A tracked outdoor robot needs a cover over its left track, which also carries the left lifting handle.

Datum: centre plane (x, outward), mid-length (y, forward), deck surface (down). All in mm.

- Body length 640. The lid's edge stands at x 188.
- Cross walls support the cover 2 below the deck surface, with M5 threads at x 216 and 295, y ±304.
- The outer track plate's face is at x 338, with M5 threads at y 0 and ±75, 14 down. Welding may shift their height by 0.8.
- Handle posts with M5 threads stand at x 329, y ±60, and lift with 250 N together.
- A swinging arm needs everything outside x 339 and ahead of y 283.7 kept free, down to 36. Behind that, back to y 246, its tail rises to 30.4 below the deck surface.
- Rain and spray; 300 a year.

The cover joins a horizontal seat to an upright one, so it is one 2 mm sheet of 5052-H32, laser-cut and bent once. The top is 151 mm wide and stops 1 mm short of the lid's edge. The skirt hangs 28 mm down against the track plate.

The handle decides the strength. Each post lifts 125 N about 10 mm from the skirt, which is 1.25 N m. If 40 mm of sheet shares it, the stress is 1,250 / (40 × 2² / 6) = 47 MPa, well below the alloy's yield. Two of the skirt's three screws lie 15 mm along from the posts and take up to 125 N each. The holes are upright slots, 7.1 × 5.5 mm, for the welds' error, so they must be tight enough to hold by friction.

At the front, the skirt and 7 mm of the top are cut away from y 282 for the swinging arm. Over the last 31 mm at the rear the bend is cut out, and the skirt runs on flat.

The part in CadQuery (millimetres):

```python
"""Left cover. The origin is the middle of its upper outer edge; x runs inward, y forward and z up."""

import cadquery as cq

THIN = 2
PLATE = 5
CLEAR = {3: 3.2, 4: 4.5, 5: 5.5, 6: 6.6}
FLOAT = 1.6  # slots are so much longer than wide, to take up bends and welds
SIDES = (1, -1)  # forward, back
BODY_W, BODY_L = 680, 640
DECK = 150
COVER_IN, COVER_DROP = 189, 28
COVER_SCREWS = [(x, y) for x in (216, 295) for y in (304, -304)]
SKIRT_SCREW_Y, SKIRT_SCREW_Z = (0, -75, 75), 136
LUG_NOTCH, RELIEF_Y, RELIEF_DROP, CORNER_DROP = (333, 282), (-294, -289), 14, 5
HANDLE_X = 329
HANDLE_SPAN = 120


def block(x, y, z):
    """A box between its limits."""
    return cq.Workplane("XY").box(x[1] - x[0], y[1] - y[0], z[1] - z[0], centered=False).translate((x[0], y[0], z[0]))


def make_right_cover():
    """Lies over the track; behind the relief its skirt runs on flat, with a seam to the top. The origin is the middle of its upper outer edge."""
    edge, end = BODY_W / 2, BODY_L / 2
    cover = (
        cq.Workplane("XZ")
        .moveTo(0, -COVER_DROP)
        .lineTo(0, -2 * THIN)
        .tangentArcPoint((-2 * THIN, 0), relative=False)
        .lineTo(COVER_IN - edge, 0)
        .lineTo(COVER_IN - edge, -THIN)
        .lineTo(-2 * THIN, -THIN)
        .tangentArcPoint((-THIN, -2 * THIN), relative=False)
        .lineTo(-THIN, -COVER_DROP)
        .close()
        .extrude(end, both=True)
    )
    for y, drop in (((LUG_NOTCH[1], end), COVER_DROP), (RELIEF_Y, RELIEF_DROP), ((-end, RELIEF_Y[0]), CORNER_DROP)):
        cover = cover.cut(block((LUG_NOTCH[0] - edge, 1), y, (-drop, 1)))
    holes = (
        cq.Workplane("XY")
        .pushPoints([(x - edge, y) for x, y in COVER_SCREWS + [(HANDLE_X, s * HANDLE_SPAN / 2) for s in SIDES]])
        .circle(CLEAR[5] / 2)
        .extrude(PLATE, both=True)
    )
    slots = (
        cq.Workplane("YZ")
        .pushPoints([(y, SKIRT_SCREW_Z - DECK) for y in SKIRT_SCREW_Y])
        .slot2D(CLEAR[5] + FLOAT, CLEAR[5], 90)
        .extrude(PLATE, both=True)
    )
    return cover.cut(holes).cut(slots)


result = make_right_cover().mirror("YZ")
```
